A drone's hatch is held shut at one end by a small sliding bolt, worked with a fingertip. Measure y from the hatch's edge, negative inward, and z up from the underside of its latch pad.
Requirements:
- It runs in a channel 6.5 mm wide and 5 mm deep under the pad, which starts at y −37.
- A 4 mm coil spring behind it needs 12 mm of that channel.
- The keeper on the airframe reaches in to y −5, with its underside at z 0.
- The bolt must snap past the keeper when the hatch is pressed down, and clear it when drawn back 5 mm.
- The finger grip passes a slot 3.6 mm wide, from y −22 to −9. The outer skin is about 5 mm above z 0.
- Air lifts the latch end with about 1.5 N.
- Outdoor use, with repeated opening. 200 a year.

The channel and spring leave a bolt 6 mm wide and 4.5 mm high, from y −25 to −1.5. It overlaps the keeper by 3.5 mm, so 5 mm of travel frees it with 1.5 mm to spare.

Below a 1 mm flat tip, the nose is cut back at 45°. Pressing the hatch down drives that slope against the keeper and pushes the bolt back against its spring. The flat top then sits 0.25 mm under the keeper and holds the 1.5 N squarely, with no slope to work it open.

The knob is 3 mm wide and 8 mm long, which uses the 13 mm slot fully over the travel. It stands about 5 mm above the skin, enough for a fingertip, and its top is rounded by 2 mm. PETG is tough enough for repeated snapping. The slide prints solid with its knob up, and the 45° nose needs no support.

CAD program (build123d, mm):

```python
"""Latch slide."""

from build123d import *

ADD = Mode.ADD
BOLT_W, BOLT_H, BOLT_Y = 6, 4.5, (-25, -1.5)  # from the hatch's edge
KNOB_W, KNOB_H, KNOB_Y = 3, 10, (-17, -9)


def about(middle, width):
    return middle - width / 2, middle + width / 2


def block(xs, ys, zs, mode=ADD, at=Pos()):
    """A box between three pairs of limits."""
    low, high = zip(*map(sorted, (xs, ys, zs)))
    add(at * Solid.make_box(*(b - a for a, b in zip(low, high)), Plane(low)), mode=mode)


def prism(plane, points, span, mode=ADD, at=Pos()):
    """A polygon on a plane, extruded between two offsets."""
    face = Face(Wire.make_polygon([plane.from_local_coords((u, v, span[0])) for u, v in points]))
    add(at * Solid.extrude(face, plane.z_dir * (span[1] - span[0])), mode=mode)


(back, tip), top = BOLT_Y, -0.25
with BuildPart() as slide:
    prism(Plane.YZ, [(back, top), (tip, top), (tip, top - 1), (tip - 3.5, top - BOLT_H), (back, top - BOLT_H)], about(0, BOLT_W))
    block(about(0, KNOB_W), KNOB_Y, (top, KNOB_H))
    fillet(slide.edges().filter_by(Axis.X).group_by(Axis.Z)[-1], 2)

result = slide.part
```
